- The wheel drives the hollow input shaft of a robot's main reducer from an offset motor.
- Pinion: 24 teeth, module 3, 20 degrees, 31 mm of face; its axis is 174 mm from the wheel's. Its teeth run from 4 mm below the shaft's upper end to 27 mm above it.
- Shaft: 150 mm outside, 120 mm bore, with a flat end. Six M6 threads, 14 mm deep, lie on a 136 mm circle in that end.
- A fixed tube of 110 mm passes through the middle and must not be touched.
- Torque: the motor peaks at 65 N m, in both directions. The wheel turns at up to about 810 rpm.
- It runs in the reducer's oil, in a chamber of 160 mm radius, whose roof is 35 mm above the shaft's end. The mesh must never bind.
- 200 a year.

The centre distance settles the teeth: 2 x 174 / 3 = 116, less the pinion's 24, leaves 92. The pinion's 36 mm pitch radius turns 65 N m into 1.8 kN at the tooth. Over a 28 mm face that bends the wheel's teeth to only about 50 MPa, so wear in constant running matters more than strength. I take 16MnCr5, turned from a ring, hobbed and case hardened.

The 120 mm bore continues the shaft's and clears the fixed tube by 5 mm all round. A recess 150 mm across and 3 mm deep fits over the shaft's end and centres the wheel; it is ground after hardening, so that the teeth run true to it. Six M6 screws go through 6.6 mm holes and only clamp. The wheel stands 25 mm above the shaft's end, within the pinion's face, and the 6 mm screw heads stay 4 mm under the roof. Each tooth is cut 0.15 mm thin, which keeps play in the mesh.

The model, in CadQuery:

```python
"""A1 wheel."""

import math
import cadquery as cq

SUN, HOLLOW = 150, 120
MODULE, WHEEL, WIDTH, SCREW = 3, 92, 28, 6
BACKLASH = 0.15
CLEAR = {3: 3.4, 4: 4.5, 5: 5.5, 6: 6.6, 8: 9, 10: 11, 12: 13.5, 16: 17.5, 20: 22}
LEAD = 0.8


def polar(radius, angle):
    return radius * math.cos(math.radians(angle)), radius * math.sin(math.radians(angle))


PRESSURE_ANGLE, WHEEL_RECESS = 20, 3


def teeth(module, count):
    """An involute gear's outline with a tooth on +X."""
    pitch = module * count / 2
    base, root, tip = pitch * math.cos(math.radians(PRESSURE_ANGLE)), pitch - 1.25 * module, pitch + module
    involute = lambda radius: math.tan(a := math.acos(min(base / radius, 1))) - a
    half = lambda radius: math.degrees((math.pi * module / 2 - BACKLASH) / (2 * pitch) + involute(pitch) - involute(radius))
    steps = [root + (tip - root) * k / 4 for k in range(5)]
    outline = cq.Workplane("XY").moveTo(*polar(root, -half(root)))
    for k in range(count):
        at, ahead = k * 360 / count, (k + 1) * 360 / count
        outline = (
            outline
            .spline([polar(s, at - half(s)) for s in steps[1:]], includeCurrent=True)
            .threePointArc(polar(tip, at), polar(tip, at + half(tip)))
            .spline([polar(s, at + half(s)) for s in steps[-2::-1]], includeCurrent=True)
            .threePointArc(polar(root, (at + ahead) / 2), polar(root, ahead - half(root)))
        )
    return outline.close()


gear = (
    teeth(MODULE, WHEEL)
    .extrude(WIDTH)
    .faces("<Z").workplane(origin=(0, 0, 0))
    .cboreHole(HOLLOW, SUN, WHEEL_RECESS)
    .faces("<Z").edges("%CIRCLE").edges(cq.selectors.RadiusNthSelector(0))
    .chamfer(LEAD)
    .faces(">Z").workplane(origin=(0, 0, 0))
    .polarArray((SUN + HOLLOW) / 4 + 0.5, 30, 360, 6)
    .hole(CLEAR[SCREW])
)

result = gear
```
